Covers a fan motor's rear end turns and carries its three supply terminals. Heights are from the stator's rear end plate.
- End turns: out to radius 29, 13.5 mm high. Leads in a 2.7 mm sleeve lie on them.
- Middle collar: 26.4 mm across, 1° draft, 16.8 mm high; a support neck of up to 22.2 mm passes through.
- Latches: four fingers, 90° apart and 45° off the direction of the floor's window, outside radius 30.8, 4 mm wide; 0.55 mm barbs at height 9.
- Flange floor: height 20.8 to 23.3, with an 11 x 25 mm window, corners 3 mm, centred 21.5 mm off the axis. The cover must fill it and so fix the stator's angle.
- Terminals: brass, 0.8 mm thick; tabs 2.8 x 7 mm beyond the floor, a 4.6 mm wide shoulder, solder feet ending 6.5 mm inside it.
- Plugs: 3.4 x 5.4 mm; each wire leaves sideways in its tab's plane. The cable comes from one end of the window.
- 50,000 a year, 230 V.

Terminals, window plug and winding guard become one moulding in PA6-GF30 V0, shot round the three brass terminals. Separate terminals would each need fixing and insulating.

The cup is 17 mm high inside, which leaves 3.5 mm over the end turns for the leads. Its lip laps round the collar, and its four latch windows run out through the roof, so the mould needs no slides.

A hollow block with 1.2 mm walls rises from the roof and ends flush with the floor's far side. Its 1° draft takes it from 10.4 x 24.4 mm at its end to 10.5 x 24.5 mm at the floor's near side, where it has 0.25 mm a side in the window: enough to enter, little enough to set the angle. The solder feet stand in the hollow and end 3.3 mm above the winding. Pads 3 mm deep enclose the terminals' shoulders, which lock them against push and pull.

The tabs stand in a row, 7 mm apart, each slanted by 35°. In line, each wire would run into the next plug.

The part in CadQuery (millimetres):

```python
"""Rear cover. Moulded round the three lugs. Its hollow block takes their solder joints, shuts the flange's window and sets the stator's angle."""

from math import radians, tan
import cadquery as cq

STACK_AT = 35
PLATE_T = 1.2
SOCKET_D = 26.4
FINGERS = 4
FINGER_TURN = 45
FINGER_R = 30.8
BARB = 0.55
BARB_AT = 9
COVER_R, COVER_H, COVER_WALL, COVER_DRAFT, COVER_ROUND, COVER_HOLE, COVER_LAP, COVER_LIP_W = 31.3, 17, 1.2, 2, 1.2, 23.2, 2.5, 0.9
LATCH_WINDOW = (2.6, 5)
LATCH_PLAY = 0.2
LUG_X, LUG_PITCH, LUG_T, LUG_CORNER, LUG_PAD = 21.5, 7, 0.8, 0.4, (6.4, 2.6)
LUG_SLANT = 35  # a flag's wire leaves in the plane of its tab: each plug points past its neighbour, toward the cable
TAB_W, TAB_L, TAB_HOLE_D, TAB_HOLE_AT = 2.8, 7, 1.2, 1.6  # DIN 46244 tab 2.8 x 0.8, with its detent hole
LUG_SHOULDER_W, LUG_SHOULDER_L, LUG_ROOT_L, LUG_FOOT_L = 4.6, 1.2, 3, 3.5
FLOOR = 10.5
DRAFT = 2
WINDOW, WINDOW_ROUND, WINDOW_PLAY = (11, 25), 3, 0.3
BLOCK_TOP = STACK_AT - PLATE_T - FLOOR  # of the rear cover's terminal block
LUG_YS = (-LUG_PITCH, 0, LUG_PITCH)  # line, neutral and capacitor, in the flange's y; the cover's y runs the other way
LUG_ROOTS = [(LUG_X, -y) for y in LUG_YS]  # on the rear cover


def lean(height, angle=DRAFT):
    """How far a drafted wall moves over that height."""
    return height * tan(radians(angle))


def revolved(profile):
    """A profile turned about z."""
    return cq.Workplane("XZ").polyline(profile).close().revolve(360, (0, 0, 0), (0, 1, 0))


def cover_shape(wall=0.0):
    """A winding cover's inside, or with a wall its outside."""
    top = COVER_H + wall
    corner = (COVER_R + wall - lean(top, COVER_DRAFT), top)
    return revolved([(0, 0), (COVER_R + wall, 0), corner, (0, top)]).edges(">Z").fillet(COVER_ROUND + wall)


def winding_cover():
    """A cup over the end turns, with a lip that laps round the collar; the fingers' barbs catch in its four windows."""
    r, tip, grow = SOCKET_D / 2, COVER_H - COVER_LAP, lean(COVER_LAP)
    lip = revolved([(r, tip), (r + COVER_LIP_W, tip), (r + COVER_LIP_W + grow, COVER_H), (r - grow, COVER_H)])
    window = (
        cq.Workplane("XY", origin=(FINGER_R + BARB, 0, BARB_AT - LATCH_PLAY))
        .rect(*LATCH_WINDOW)
        .workplane(offset=COVER_H)
        .rect(*(size + 2 * lean(COVER_H) for size in LATCH_WINDOW))
        .loft(ruled=True)
    )
    cover = (
        cover_shape(COVER_WALL)
        .cut(cover_shape())
        .union(lip)
        .cut(cq.Workplane("XY").circle(COVER_HOLE / 2).extrude(2 * COVER_H))
    )
    for i in range(FINGERS):
        cover = cover.cut(window.rotate((0, 0, 0), (0, 0, 1), FINGER_TURN + i * 360 / FINGERS))
    return cover


def terminal_block(inset=0.0):
    """The rear cover's block, or with an inset the hollow in it."""
    inside = WINDOW_PLAY + inset
    outline = cq.Sketch().rect(*(size - 2 * inside for size in WINDOW)).vertices().fillet(WINDOW_ROUND - inside)
    return (
        cq.Workplane("XY", origin=(LUG_X, 0, BLOCK_TOP - inset))
        .placeSketch(outline)
        .extrude(COVER_H - BLOCK_TOP + inset, taper=-1)
    )


LUG_END, LUG_SHOULDER_AT = -LUG_ROOT_L - LUG_FOOT_L, -(LUG_ROOT_L + LUG_SHOULDER_L) / 2
LUG_SIDE = [(TAB_W / 2, LUG_END), (TAB_W / 2, LUG_SHOULDER_AT), (LUG_SHOULDER_W / 2, LUG_SHOULDER_AT),
            (LUG_SHOULDER_W / 2, LUG_SHOULDER_AT + LUG_SHOULDER_L), (TAB_W / 2, LUG_SHOULDER_AT + LUG_SHOULDER_L),
            (TAB_W / 2, TAB_L - 0.6), (TAB_W / 2 - 0.5, TAB_L)]
LUG_OUTLINE = [(-x, y) for x, y in LUG_SIDE[::-1]] + LUG_SIDE
LUG_HOLES = [(0, TAB_L - TAB_HOLE_AT), (0, LUG_END + TAB_HOLE_AT)]


def make_contact_lug():
    """A solder foot with an eye for the lead, a shoulder that locks it in the cover both ways, and from z = 0 the tab."""
    side = cq.Workplane("YZ", origin=(-LUG_T / 2, 0, 0))
    holes = side.pushPoints(LUG_HOLES).circle(TAB_HOLE_D / 2).extrude(LUG_T)
    return side.polyline(LUG_OUTLINE).close().extrude(LUG_T).edges("|X").fillet(LUG_CORNER).cut(holes)


lug = make_contact_lug().rotate((0, 0, 0), (0, 0, 1), -LUG_SLANT)
pads = (
    cq.Workplane("XY", origin=(0, 0, BLOCK_TOP))
    .pushPoints(LUG_ROOTS)
    .slot2D(*LUG_PAD, 90 - LUG_SLANT)
    .extrude(-LUG_ROOT_L)
)
cover = winding_cover().union(terminal_block()).cut(terminal_block(COVER_WALL)).union(pads)
for x, y in LUG_ROOTS:
    cover = cover.cut(lug.translate((x, y, BLOCK_TOP)))

result = cover
```
